- Keeps live parts of a power supply from touching its earthed steel cover, under the roof and down the right side.
- All positions from the case's outer front lower left corner (x right, y back, z up). Roof inside at z 39, right wall inside at x 72.5, bend radius 0.8.
- Nearest live parts: a capacitor up to z 37.3, and a choke at y 64.5 to 86.5 that reaches x 69.5.
- Mains parts end at y 230.5, the back of a transformer that reaches x 69.5 and z 36.6.
- Must not lie under: screw tabs along the left edge of the roof, up to x 8.6; an earthing spring under the roof, up to y 88.8; the base's right wall, up to y 70; a lip inside the right wall, up to z 7; the rear grille, from y 252.
- Goes on before the cover is fitted. Yearly need: 100,000.

Only 1.7 mm separates the capacitor from the roof, so the insulation has to be thin and stay put. It is polyester film, 0.25 mm thick, with adhesive on its back, die-cut and given one fold.

Under the roof it spans from x = 9.5, beside the screw tabs, to the right wall, and from y = 89.8 to 245. That starts 1 mm behind the earthing spring. The fold takes it down the wall to z = 7.5, just above the lip.

The choke stands under the spring, where the roof can't be covered, but its side is 3 mm from the wall. So the wall part alone runs forward to y = 70.5, just behind the end of the base's wall.

The model, in OpenSCAD:

```openscad
// Upper liner.

$fn = 96;

W = 73.5;
H = 40;
T = 1;    // sheet
R = 0.8;  // its inside bend radius
BEND = T + R;
TOP_SCREW_X = 5;
SEAM_END = 70;
LIP_H = 7;
FAN_X = 52;
SPRING_RIVETS = [for (s = [-1, 1]) [FAN_X + s * 7.6, 84.8]];
FILM = 0.25;
LINER_END = 245;
eps = 0.01;

// outer faces of the film, and where its top begins
x = W - T;
z = H - T;
front = SPRING_RIVETS[0][1] + 5;
left = TOP_SCREW_X + 4.5;
bottom = LIP_H + 0.5;

step = 360 / $fn;

function arc(r, angles) = [for (a = angles) [x - R + r * cos(a), z - R + r * sin(a)]];

module profile() {
    polygon(concat(
        [[x, bottom]],
        arc(R, [0 : step : 90]),
        [[left, z], [left, z - FILM]],
        arc(R - FILM, [90 : -step : 0]),
        [[x - FILM, bottom]]
    ));
}

module liner() {
    translate([0, LINER_END, 0])
        rotate([90, 0, 0])
            linear_extrude(LINER_END - front)
                profile();
}

// it runs on beside the boost choke
module run_on() {
    translate([x - FILM, SEAM_END + 0.5, bottom])
        cube([FILM, front - SEAM_END - 0.5 + eps, H - T - BEND - bottom]);
}

union() {
    liner();
    run_on();
}
```
